- First piece of a robot's rolling forearm: it ties the forearm tube to a steel hub and shields the seal behind it.
- Datum: the hub's front end, 80 diameter, with twelve M5 threads on a 70 circle.
- A seal sleeve, 80 × 90, ends 3 behind the datum. The root must press on it and must not bottom on the hub.
- The fixed bearing housing ends 9 behind the datum at 140 diameter. Its nose, 118 across, reaches to 4 behind.
- The forearm tube seats 45 ahead, with a flange of 138 and a spigot for a 108 bore, 5 long. It needs a fixed angle.
- A shaft of 25 turns through the middle. It goes in from the front, after the root is on, with a bearing of 32 outside diameter on it.
- A zero mark is needed underneath, next to the housing's own.
- Peak loads: 750 N m of bending, 137 N m of torque.
- Grinding dust outside.
- Quantity: 300 a year.

This is a short, stiff cup, turned from 6061 bar and drilled from the front, with one hole from below. Its floor takes the hub's screws and its rim takes the tube.

The floor is 11.8 thick and starts 0.2 ahead of the hub, so the M5 screws press it on the sleeve and not on the hub. At 750 N m the most loaded of the twelve sees 4 × 750 / (12 × 0.07) = 3.6 kN, which a high-grade M5 holds. A socket of 80.02 centres the root on the hub.

Behind, a skirt of 120 bore reaches over the housing's nose with 1 mm of gap and shields the seal from thrown dust. Fine dust can still drift in through the gap, so the seal needs a dust lip of its own. In front, the wall is 15 thick between 138 and 108, enough for twenty M5 threads on a 128 circle. A cone joins floor and wall where the bending passes. One hole takes a 4 mm pin that clocks the tube, and an M4 thread takes the zero pin.

The part in CadQuery (millimetres):

```python
"""Forearm root. Z runs forward along the forearm's axis; the datum, the hub's front end, is at z = 239, and -Y is underneath."""

from math import radians, tan
import cadquery as cq

GRIP = 0.02  # a pin's hole is this much under size
EASE = 0.02
LEAD = 0.5  # lead-in chamfer
POINT = 140  # drill point
PITCH = {3: 0.5, 4: 0.7, 5: 0.8, 6: 1, 8: 1.25, 10: 1.5, 12: 1.75, 16: 2}
CLEARANCE = {3: 3.4, 4: 4.5, 5: 5.5, 6: 6.6, 8: 9, 10: 11, 12: 13.5, 16: 18}


def blind(d, depth, drill_d, drill_depth):
    """The solid of a blind hole that enters at the origin and runs down -Z."""
    point = drill_d / 2 / tan(radians(POINT / 2))
    return (
        cq.Workplane("XZ")
        .polyline([
            (0, 0),
            (d / 2, 0),
            (d / 2, -depth),
            (drill_d / 2, -depth),
            (drill_d / 2, -drill_depth),
            (0, -drill_depth - point),
        ])
        .close()
        .revolve(360, (0, 0), (0, 1))
        .val()
    )


def tapped(d, depth):
    pitch = PITCH[d]
    return blind(d, depth, round(d - pitch + 0.01, 1), depth + 2 * pitch)


def reamed(d, depth):
    return blind(d, depth, round(d - 0.2, 1), depth + 1.5)


DOWEL, DOWEL_SUNK = (4, 10), 5  # one dowel clocks each round flange

COLLAR_BEARING = (80, 120, 16)
COLLAR_SEAL = (90, 110, 8)
ROOT_FROM = 231
ROOT_END = 284
ROOT_D = 138
COLLAR_BEARING_Z = 209
HUB_END = 239
ROOT_FLOOR = 251
COLLAR_BEARING_END = COLLAR_BEARING_Z + COLLAR_BEARING[2]
NIP = 0.2  # the root stands this far off the hub, so that its screws press it on the seal sleeve
SEAL_LIP = (106, 2)
HOUSING_NOSE_D = 118
COLLAR_SEAL_Z = COLLAR_BEARING_END + SEAL_LIP[1]
COLLAR_SEAL_END = COLLAR_SEAL_Z + COLLAR_SEAL[2]
SLEEVE_END = COLLAR_SEAL_END + 1
ROOT_BORE, TUBE_CIRCLE = 108, 128
ZERO_STUD = (4, 5, 1.5)

root_back = HUB_END + NIP
bore_r = 40 / 2
sleeve_r = (COLLAR_BEARING[0] + EASE) / 2
nose_r = (HOUSING_NOSE_D + 2) / 2
root_r = ROOT_D / 2
tube_r = ROOT_BORE / 2

# it reaches over the housing's nose, and shields the seal
root = (
    cq.Workplane("XZ")
    .polyline([
        (bore_r, root_back + LEAD),
        (bore_r + LEAD, root_back),
        (sleeve_r, root_back),
        (sleeve_r, SLEEVE_END + LEAD),
        (sleeve_r + LEAD, SLEEVE_END),
        (nose_r, SLEEVE_END),
        (nose_r, ROOT_FROM + LEAD),
        (nose_r + LEAD, ROOT_FROM),
        (root_r - LEAD, ROOT_FROM),
        (root_r, ROOT_FROM + LEAD),
        (root_r, ROOT_END - LEAD),
        (root_r - LEAD, ROOT_END),
        (tube_r + LEAD, ROOT_END),
        (tube_r, ROOT_END - LEAD),
        (tube_r, ROOT_FLOOR + 14),
        (84 / 2, ROOT_FLOOR + 2),
        (84 / 2, ROOT_FLOOR),
        (bore_r + LEAD, ROOT_FLOOR),
        (bore_r, ROOT_FLOOR - LEAD),
    ])
    .close()
    .revolve(360, (0, 0), (0, 1))
)

root_bolts = (
    cq.Workplane("XY", origin=(0, 0, ROOT_FLOOR))
    .polarArray(70 / 2, 15, 360, 12)
    .circle(CLEARANCE[5] / 2)
    .extrude(-(ROOT_FLOOR - root_back))
)

tap = tapped(5, 12)
root_taps = (
    cq.Workplane("XY", origin=(0, 0, ROOT_END))
    .polarArray(TUBE_CIRCLE / 2, 9, 360, 20)
    .eachpoint(lambda at: tap.moved(at), True)
)

dowel = reamed(DOWEL[0] - GRIP, DOWEL_SUNK + 1)
tube_dowel = (
    cq.Workplane("XY", origin=(0, 0, ROOT_END))
    .pushPoints([(0, TUBE_CIRCLE / 2)])
    .eachpoint(lambda at: dowel.moved(at), True)
)

stud = tapped(ZERO_STUD[0], 6.5)
root_zero = (
    cq.Workplane("XZ", origin=(0, -ROOT_D / 2, ROOT_FROM + 6))
    .pushPoints([(0, 0)])
    .eachpoint(lambda at: stud.moved(at), True)
)

result = root.cut(root_bolts).cut(root_taps).cut(tube_dowel).cut(root_zero)
```
